Buffer-tipped outriggers stop a 7 t welding gantry if it meets an obstacle at 10 m/min, and this part joins the outrigger's square tube, 110 x 110 x 6 mm, to the flat face of a column. The column has four M12 threads on a 150 mm square, centred on the tube, in a wall 14 mm thick. The impact of 97 J arrives as a push of about 5 kN along the tube, possibly 70 mm off its centre; the outrigger must come off for transport, and 80 are made a year.

The push goes straight through the joint into the column, so the screws only have to resist the off-centre part. That is 5 kN x 70 mm = 350 N m, or 2.3 kN shared by two screws 150 mm from the other pair. M12 carries this easily.

A flat plate welded to the tube's end does the job. It is laser-cut from 15 mm S235, 190 mm square, with its corners rounded to 12 mm. The four 13.5 mm holes lie 20 mm inside the edge, and also 20 mm outside the tube's faces. They are thus 32 mm from the tube's corners, which are rounded to 9 mm, and an 18 mm screw head leaves 23 mm for the weld and the key.

There is a 20 mm hole in the middle. The plate is painted after welding.

The part in FreeCAD (millimetres):

```python
"""Outrigger flange."""

import FreeCAD as App
import Part
from FreeCAD import Vector

CLEAR = {3: 3.4, 4: 4.5, 5: 5.5, 6: 6.6, 8: 9, 10: 11, 12: 13.5, 16: 17.5, 20: 22}  # ISO 273, medium


def cleared(points, thread, depth):
    """Clearance holes for screws."""
    return [Part.makeCylinder(CLEAR[thread] / 2, depth, Vector(x, y, 0)) for x, y in points]


def grid(us, vs):
    return [(u, v) for u in us for v in vs]


def corners(du, dv):
    return grid((-du / 2, du / 2), (-dv / 2, dv / 2))


OUTRIGGER_FLANGE, OUTRIGGER_SCREWS = (190, 190, 15), corners(150, 150)
OUTRIGGER_FLANGE_HOLES = cleared(OUTRIGGER_SCREWS, 12, OUTRIGGER_FLANGE[2])


def slab(width, depth, thickness, radius, bore):
    box = Part.makeBox(width, depth, thickness, Vector(-width / 2, -depth / 2, 0))
    upright = [e for e in box.Edges if e.BoundBox.ZLength > thickness / 2]
    return box.makeFillet(radius, upright).cut(Part.makeCylinder(bore / 2, thickness))


part = slab(*OUTRIGGER_FLANGE, radius=12, bore=20)
result = part.cut(OUTRIGGER_FLANGE_HOLES)
Part.show(result)
```
